We need a worm that takes the vertical feed from a long level shaft while it travels 648 mm along that shaft with the machine's column. The shaft is splined 8 × 36 × 40 mm with 7 mm ribs; measured from the worm's middle, two bronze bushes of 52 mm bore, which travel with it, reach from 50 to 107 mm on each side, the worm goes in through an 82 mm bore before them, and it drives a bronze wheel 100 mm away with 32 teeth of normal module 4, cut for a single-start right-hand worm of 72 mm pitch diameter. It runs in oil at up to 1,730 rpm with 8.3 N m, each wheel turn moves the carriage 7 mm, and we build 30 machines a year.

The worm must turn with the shaft, slide along it and stay put in its box. A splined bore with 0.1 mm of play does the first two, and journals of 51.94 mm in the bushes keep the worm's position independent of the shaft.

Between the journals a 61 mm body ends in two shoulders 99.7 mm apart. They take the thrust on the bushes' inner faces: at most 8.3 × 2π / 0.0126 = 4.1 kN before friction, over about 800 mm², or 5 MPa. The 0.3 mm of end play moves the carriage only 0.3 / 12.6 / 32 × 7 = 0.005 mm.

The thread is 60 mm long and 80 mm across, so it passes the 82 mm bore. The part is 184 mm long, which gives each journal 42 mm in its bush.

It is turned, threaded and broached from 31CrMoV9, then nitrided for a hard thread against the bronze. The bore is honed and the journals are ground.

CAD program (CadQuery, mm):

```python
"""Sliding worm."""

import math
import cadquery as cq

FEED_WHEEL, FEED_WORM = (4, 32, 28, 128), (1, 72)
FEED_WORM_L = 60
FLANK = math.tan(math.radians(20))
FEED_SPLINE = (8, 36, 40, 7)
RUN = 0.06
WORM_END_PLAY = 0.3  # of the sliding worm between its bushes, 0.005 at the carriage


def splines(size, ends, play=0):
    ribs, root, outside, wide = size
    long = ends[1] - ends[0]
    plane = cq.Workplane("XY", origin=(0, 0, ends[0]))
    return (
        plane.polarArray(outside / 2, 0, 360, ribs)
        .rect(outside / 2, wide + play)
        .extrude(long)
        .intersect(plane.circle(outside / 2 + 4 * play).extrude(long))
        .union(plane.circle((root + play) / 2).extrude(long))
    )


def worm_section(module, starts, d):
    """Pitch and slope of the flanks, along the axis."""
    cos = math.sqrt(1 - (module * starts / d) ** 2)
    return math.pi * module / cos, FLANK / cos


def worm_thread(wheel, worm, long):
    """A right-hand worm about z = 0, with straight flanks of 20 degrees."""
    module, (starts, d) = wheel[0], worm
    step, slope = worm_section(module, starts, d)
    low, high = step / 4 - 1.25 * module * slope, step / 4 + 1.1 * module * slope
    root, tip = d / 2 - 1.25 * module, d / 2 + 1.1 * module
    groove = (
        cq.Workplane("XZ")
        .polyline([(root, -low), (tip, -high), (tip, high), (root, low)])
        .close()
        .sweep(cq.Wire.makeHelix(step * starts, step * starts, d / 2), isFrenet=True)
    )
    thread = cq.Workplane("XY").cylinder(long, d / 2 + module).rotate((0, 0, 0), (0, 0, 1), 45)
    reach = math.ceil(long / 2 / step)
    for k in range(-reach - starts, reach):
        thread = thread.cut(groove.translate((0, 0, (k + 0.5) * step)))
    return thread


shoulder = 50 - WORM_END_PLAY / 2
journal = (52 - RUN) / 2
shaft = (
    cq.Workplane("XZ")
    .polyline([
        (0, -92),
        (journal - 1, -92),
        (journal, -91),
        (journal, -shoulder),
        (61 / 2, -shoulder),
        (61 / 2, shoulder),
        (journal, shoulder),
        (journal, 91),
        (journal - 1, 92),
        (0, 92),
    ])
    .close()
    .revolve(360, (0, 0, 0), (0, 1, 0))
)

worm = (
    worm_thread(FEED_WHEEL, FEED_WORM, FEED_WORM_L)
    .union(shaft)
    .cut(splines(FEED_SPLINE, (-92, 92), 0.1))
)

result = worm
```
